Needed: 300,000 a year of the body-side half of a toy robot's left forearm. The outer half meets it on the arm's middle plane, and together they hold the upper arm and the hand. Distances are from the elbow axis.

- Upper arm: a tongue 15 mm wide and 9.2 thick, with a round end and a 4.35 mm hole on the axis. The elbow bends forward from 0 to 70° and must hold any pose; forearm and hand, about 15 g, need 5 N mm.
- Hand: its face is 33.8 mm below. From it rises a 5.5 mm peg with a 9 mm head, 2.9 to 4.3 mm above the face. The hand turns all round.
- A rubber ring of 1.2 mm cord sits on the peg, centred 2.2 mm above the face, to brake it.
- A 70 N pull along the arm is shared by both halves.
- Outer half: two 4 mm bosses, bored for 2 x 6 mm tapping screws with 3.8 mm heads. One, on the elbow axis, passes through the tongue's hole and ends 5.3 mm beyond the middle plane. The other, 26 mm below and 3.6 mm behind, ends 1 mm beyond it.
- Fasteners may show on this side only.

Both joints are closed by bringing two shells together, so this half is an ABS moulding with 1.5 mm walls and half of each joint in it.

At the elbow a round ear, 16.4 mm across, lies against the tongue. A screw with its head on a 1.3 mm floor draws the ear inward, and its tightness sets the friction. The front of the sleeve is cut away above, so that the upper arm has room at 70°.

A solid ear would be 4.4 mm thick, beside walls of 1.5. It would sink and hold voids, and take over eight times as long to cool, as that time goes with the square of the thickness. So the ear has a ring-shaped pocket from the tongue's side, from 7 to 13 mm across and 2.3 deep. This leaves 1.5 to 2.1 mm of ABS under the outer face, and a hub and a rim that rub on the tongue.

Below and behind, the ear runs into the sleeve, and the ABS reaches to about 10.2 mm from the axis. A pocket 13 mm across would leave 3.7 mm there, so on that side it widens to 15.3 mm across, nearly as wide as the room for the tongue. This leaves a wall of about 2.5 mm, and about 3 at the very back, which still takes three to four times as long to cool as one of 1.5. The groove outside, between ear and sleeve, ends 0.65 mm below the ear's face, which keeps 1.5 mm between it and the pocket; 0.55 mm deeper, it would leave 1.

Half of the 70 N pull reaches the sleeve through the ABS over the pocket, 13 mm long and 1.5 thick. It acts 2.7 mm to one side: 95 N mm on 4.9 mm³ is 19 MPa. With 2 MPa of tension that is about half of what ABS yields at.

At the wrist a floor about 2.5 mm thick has a 5.7 mm bore for the peg. The ring's seat is 0.96 mm deep for a 1.2 mm cord, which squeezes it by 20%. The peg's head bears on the floor round that seat: 70 N on 20 mm², over both halves, is 3.4 MPa.

A second screw near the wrist keeps the shells shut round the peg. Both screws enter from this side.

The part in build123d (millimetres):

```python
"""Forearm inner left."""

import math
from bisect import bisect
from functools import cache
from itertools import accumulate
from build123d import *

THIN_WALL = 1.5
DRAFT = 1
SKIN_DRAFT = 2
BOSS_DRAFT = 0.75
PLAY = 0.2
RING_SEAT = 1.92
RING_GROOVE = 1.5
DRAW = 0.3  # how far the screw of a friction pivot can draw its cheeks together.
PILOT, CLEAR, BOSS, WELL, TUBE = 1.6, 2.3, 4, 4.2, 6.5  # diameters at a screw.
FLOOR, SPIGOT = 1.3, 1  # under a screw's head
FAR = 40  # a height beyond every skin
FOREARM = 33.8
ELBOW_D, ELBOW_TONGUE, ELBOW_HALF, ELBOW_OUT = 16.4, 15, 4.6, 9
EAR_POCKET = (7, 13, 15.3, 6.9)  # diameters of its hub, of its rim and of its wider side toward the sleeve, and the height of its floor
EAR_OPEN = [(-8, -12), (12, 4.5), (12, 12), (-12, 12), (-12, -12)]  # the side of the ear where no sleeve adjoins, and the rim stands
SLEEVE = [(-27, -9.8, 9.8, 9.7, 2.3, 2.3, 0.5), (-20, -9.7, 10, 9.7, 2.5, 2.5, 0.5), (-10, -10, 10.8, 10, 3, 3, 0.5), (-2, -9.8, 10.9, 10, 3.3, 3.3, 0.5),
          (5.7, -9, 9.6, 9.2, 3.4, 3.4, 0.5)]
CUFF = [(-33.5, -8.2, 8.2, 8.2, 2.1, 2.1, 0.5), (-30.6, -10.3, 10.3, 10.3, 2.2, 2.2, 0.5), (-23.5, -10.5, 10.5, 10.4, 2.3, 2.3, 0.5)]
CUFF_TOP = -25.8
SLEEVE_CUT = [(-14, -7.2), (-4, -7.2), (7.6, 1), (7.6, 10), (-14, 10)]
ARM_STUD = (1.4, -15.6)
ARM_STUD_SIZE = (14.4, 8.4, 2.8)
WRIST_SCREW = (3.6, -26)
WRIST_D = 5.5
WRIST_RING = 2.2
SUB = Mode.SUBTRACT


def point(way, u, v, h):
    h = h if way[0] == "+" else -h
    return Vector({"X": (h, u, v), "Y": (u, h, v), "Z": (u, v, h)}[way[1]])


def tan(degrees):
    return math.tan(math.radians(degrees))


def contour(way, corners, h, inset=0):
    """A closed wire through corners (u, v) or (u, v, radius), moved inward by inset."""
    flat = [Vector(c[0], c[1]) for c in corners]
    hand = math.copysign(1, sum(a.cross(b).Z for a, b in zip(flat, flat[1:] + flat[:1])))
    runs = []
    for k, here in enumerate(flat):
        come, go = (here - flat[k - 1]).normalized(), (flat[(k + 1) % len(flat)] - here).normalized()
        turn = math.atan2(come.cross(go).Z, come.dot(go))
        here += Vector(-(come + go).Y, (come + go).X) * (hand * inset / (1 + come.dot(go)))
        if len(corners[k]) > 2 and corners[k][2]:
            radius = max(corners[k][2] - inset * hand * math.copysign(1, turn), 0.2)
            leg = radius * math.tan(abs(turn) / 2)
            runs.append([here - come * leg, here + (go - come).normalized() * radius * (1 / math.cos(turn / 2) - 1), here + go * leg])
        else:
            runs.append([here])
    runs = [[point(way, p.X, p.Y, h) for p in run] for run in runs]
    edges = []
    for run, following in zip(runs, runs[1:] + runs[:1]):
        edges += [Edge.make_three_point_arc(*run)] if len(run) > 1 else []
        edges.append(Edge.make_line(run[-1], following[0]))
    return Wire(edges)


def prism(way, corners, h0, h1, draft=DRAFT, inset=0):
    """An outline drawn from height h0, where it has its size, to h1, and tapered by the draft."""
    if not draft:
        return Solid.extrude(Face(contour(way, corners, h0, inset)), point(way, 0, 0, h1 - h0))
    return Solid.make_loft([contour(way, corners, h0, inset), contour(way, corners, h1, inset + abs(h1 - h0) * tan(draft))], ruled=True)


def turned(origin, axis, profile, start=None):
    """A profile of (radius, height) revolved about an axis."""
    plane = Plane(origin, z_dir=axis, x_dir=start or Vector(axis).cross(Vector(0.31, 0.53, 0.79)))
    face = Face(Wire.make_polygon([plane.from_local_coords((r, 0, h)) for r, h in profile]))
    return Solid.revolve(face, 360, Axis(origin, axis))


def spindle(way, at, *steps):
    """A solid of revolution along the way, through steps of (diameter, height)."""
    profile = [(0, steps[0][1]), *[(d / 2, h) for d, h in steps if d], (0, steps[-1][1])]
    return turned(point(way, *at, 0), point(way, 0, 0, 1), profile)


def post(way, at, d, h0, h1, draft=DRAFT):
    """A round post or hole, d across at height h0, that tapers toward h1; a negative draft widens it."""
    return spindle(way, at, (d, h0), (d - 2 * abs(h1 - h0) * tan(draft), h1))


def oval(way, at, length, width, h):
    return Wire([Edge.make_ellipse(length / 2, width / 2, Plane(point(way, *at, h), x_dir=point(way, 0, 1, 0), z_dir=point(way, 0, 0, 1)))])


def through(stations, values):
    """A smooth curve through the values that never overshoots them."""
    rates = [(b - a) / (t - s) for a, b, s, t in zip(values, values[1:], stations, stations[1:])]
    slopes = [rates[0], *(2 * p * q / (p + q) if p * q > 0 else 0 for p, q in zip(rates, rates[1:])), rates[-1]]

    def value(s):
        k = min(max(bisect(stations, s) - 1, 0), len(rates) - 1)
        step = stations[k + 1] - stations[k]
        t = min(max((s - stations[k]) / step, 0), 1)
        return (1 - t) ** 2 * ((1 + 2 * t) * values[k] + t * step * slopes[k]) + t * t * ((3 - 2 * t) * values[k + 1] + (t - 1) * step * slopes[k + 1])
    return value


def arch(place, a0, a1, height, n0, n1, crest, base, lean):
    """A section from a0 over its crest to a1, closed along the parting; n is 2 for an ellipse and 4 for nearly square."""
    fine, top = [], a0 + (a1 - a0) * crest
    for k in range(201):
        t = math.pi * k / 200
        n, half = (n0, a0 - top) if k < 100 else (n1, a1 - top)
        rise = abs(math.sin(t)) ** (2 / n) if 0 < k < 200 else 0
        half -= math.copysign(min(lean * height * rise, 0.4 * abs(half)), half)
        fine.append(place(top + half * abs(math.cos(t)) ** (2 / n), base + (height - base) * rise))
    run = [0, *accumulate((b - a).length for a, b in zip(fine, fine[1:]))]
    spots = [(bisect(run, s := run[-1] * k / 12) - 1, s) for k in range(1, 12)]
    points = [fine[0], *(fine[i] + (fine[i + 1] - fine[i]) * ((s - run[i]) / (run[i + 1] - run[i])) for i, s in spots), fine[-1]]
    ends = [(place(a0 + lean, base + 1) - fine[0]), (fine[-1] - place(a1 - lean, base + 1))]
    curve = Edge.make_spline(points, [e.normalized() * (run[-1] / 12) for e in ends], parameters=list(range(13)), scale=False)
    return Wire([curve, Edge.make_line(fine[-1], fine[0])])


def skin(way, rows, inset=0, across=False, sections=18, past=None):
    """Half of a sculpted body, lofted through rows (station, from, to, height, n at from, n at to, crest) that are stacked along v, or
    along u if across. With an inset it is the room inside, which reaches a little past the parting. All of it has draft."""
    stations = [r[0] for r in rows]
    curves = [through(stations, [r[k] for r in rows]) for k in range(1, 7)]
    first, last, reach = stations[0] + inset, stations[-1] - inset, abs(inset)
    base = -(abs(inset) / 2 if past is None else past)

    def sizes(s):
        near = [(t, math.sqrt(max(reach ** 2 - (t - s) ** 2, 0))) for k in range(-20, 21) for t in [min(max(s + reach * k / 20, stations[0]), stations[-1])]]
        moved = [sign * (min(sign * curve(t) - d for t, d in near) if inset > 0 else max(sign * curve(t) + d for t, d in near)) for sign, curve in zip((-1, 1, 1), curves)]
        return [*moved, *(curve(s) for curve in curves[3:])]

    fine = [(s, *sizes(s)[:3]) for k in range(161) for s in [first + (last - first) * k / 160]]
    run = [0, *accumulate(math.hypot(b[0] - a[0], max(abs(p - q) for p, q in zip(a[1:], b[1:]))) for a, b in zip(fine, fine[1:]))]
    station, wires = through(run, [f[0] for f in fine]), []
    for k in range(sections):
        s = station(run[-1] * k / (sections - 1))
        tilt = tan(DRAFT) * (1 - 2 * (s - first) / (last - first))
        place = lambda a, h: point(way, *((s + tilt * h, a) if across else (a, s + tilt * h)), h)
        steep = max(abs(p - q) for p, q in zip(sizes(min(s + 0.1, last))[:2], sizes(max(s - 0.1, first))[:2])) / 0.2
        wires.append(arch(place, *sizes(s), base, tan(SKIN_DRAFT) * min(math.hypot(1, steep), 3)))
    return Solid.make_loft(wires)


def joined(first, *more):
    return first.fuse(*more).solid()


def less(first, *more):
    return first.cut(*more).solid()


def tube(way, at, meet=SPIGOT):
    return post(way, at, TUBE, meet - SPIGOT, FAR, -BOSS_DRAFT)


def tube_socket(way, at, meet=SPIGOT):
    return spindle(way, at, (BOSS + 0.6, meet - SPIGOT - 0.1), (BOSS + 0.15, meet - SPIGOT + 0.3), (BOSS + 0.15, meet))


def well(way, at, meet=SPIGOT):
    return spindle(way, at, (CLEAR, meet - 0.2), (CLEAR, meet + FLOOR), (WELL, meet + FLOOR), (WELL + 2 * (FAR - meet) * tan(BOSS_DRAFT), FAR))


def pilot(way, at, meet=-SPIGOT, depth=6.5):
    return spindle(way, at, (PILOT + 0.5, meet - 0.1), (PILOT, meet + 0.3), (PILOT - 2 * depth * tan(BOSS_DRAFT), meet + depth))


def ring_groove(way, journal, h):
    """The seat of a friction ring, which it squeezes onto the journal."""
    return post(way, (0, 0), journal + RING_SEAT, h - RING_GROOVE / 2, h + RING_GROOVE / 2, 0)


def moulded(outside, room, inside=(), proud=(), cored=(), sunk=(), last=()):
    """A shell: its outside, hollowed by the room but for the bosses and ribs inside; what stands proud of it; the cuts from within and from without."""
    with BuildPart() as shell:
        add(outside)
        add(room.cut(*inside) if inside else room, mode=SUB)
        if proud:
            add(proud)
        for cut in (*cored, *sunk):
            add(cut, mode=SUB)
        if last:
            add(last)
    return shell.part


@cache
def forearm_body(way, inset=0):
    rows = [(SLEEVE[0][0] - 2 * inset, *SLEEVE[0][1:]), *SLEEVE[1:]]
    cuff = skin(way, [(CUFF[0][0] + 0.7 * inset, *CUFF[0][1:]), CUFF[1], (CUFF_TOP, *CUFF[2][1:])], inset, sections=7)
    return joined(less(skin(way, rows, inset, sections=10), prism(way, SLEEVE_CUT, -2, FAR, -DRAFT, -inset),
                       post(way, (0, 0), ELBOW_D + 0.8 + 2 * inset, ELBOW_OUT - 0.65 if not inset else -2, FAR, -DRAFT)), cuff)


ELBOW_MEET = ELBOW_HALF + SPIGOT


def ear_pocket(way):
    """It cores the elbow's ear from the tongue's side, and leaves a hub and a rim."""
    (hub, inner, outer, floor), start = EAR_POCKET, ELBOW_HALF - 0.2
    rim = less(prism(way, EAR_OPEN, start - 1, floor + 1, -DRAFT), post(way, (0, 0), inner, start - 2, floor + 2))
    return less(post(way, (0, 0), outer, start, floor), post(way, (0, 0), hub, start - 1, floor + 1, -DRAFT), rim)


def forearm_cuts(way):
    cored = [post(way, (0, 0), ELBOW_TONGUE + 0.7, -1, ELBOW_HALF), prism(way, [(-12, -6.6), (0, -6.6), (7.8, 0), (7.8, 12), (-12, 12)], -1, ELBOW_HALF),
             post("+Z", (0, 0), WRIST_D + PLAY, -FOREARM - 2, -FOREARM + 4, 0), ring_groove("+Z", WRIST_D, WRIST_RING - FOREARM)]
    if way == "+X":
        window = Solid.extrude(Face(oval(way, ARM_STUD, *ARM_STUD_SIZE[:2], 6)), Vector(10, 0, 0))
        return cored, [pilot(way, (0, 0), DRAW - ELBOW_MEET, 9), pilot(way, WRIST_SCREW, depth=8)], [window]
    return cored + [ear_pocket(way)], [tube_socket(way, (0, 0), ELBOW_MEET), tube_socket(way, WRIST_SCREW)], [well(way, (0, 0), ELBOW_MEET), well(way, WRIST_SCREW)]


def forearm(way, inside, posts):
    cored, within, without = forearm_cuts(way)
    ear = spindle(way, (0, 0), (ELBOW_D, 0), (ELBOW_D - 0.3, ELBOW_OUT - 0.6), (ELBOW_D - 1.4, ELBOW_OUT), (11, ELBOW_OUT), (10, ELBOW_OUT - 0.6), (8.6, ELBOW_OUT - 0.6), (7, ELBOW_OUT), (0, ELBOW_OUT + 0.1))
    with BuildPart() as shell:
        add(moulded(joined(forearm_body(way), ear), forearm_body(way, THIN_WALL), inside, cored=cored, last=posts))
        add(within + without, mode=SUB)
    return shell.part


@cache
def make_forearm_inner_left():
    return forearm("-X", [tube("-X", WRIST_SCREW, -1)], [])


result = make_forearm_inner_left()
```
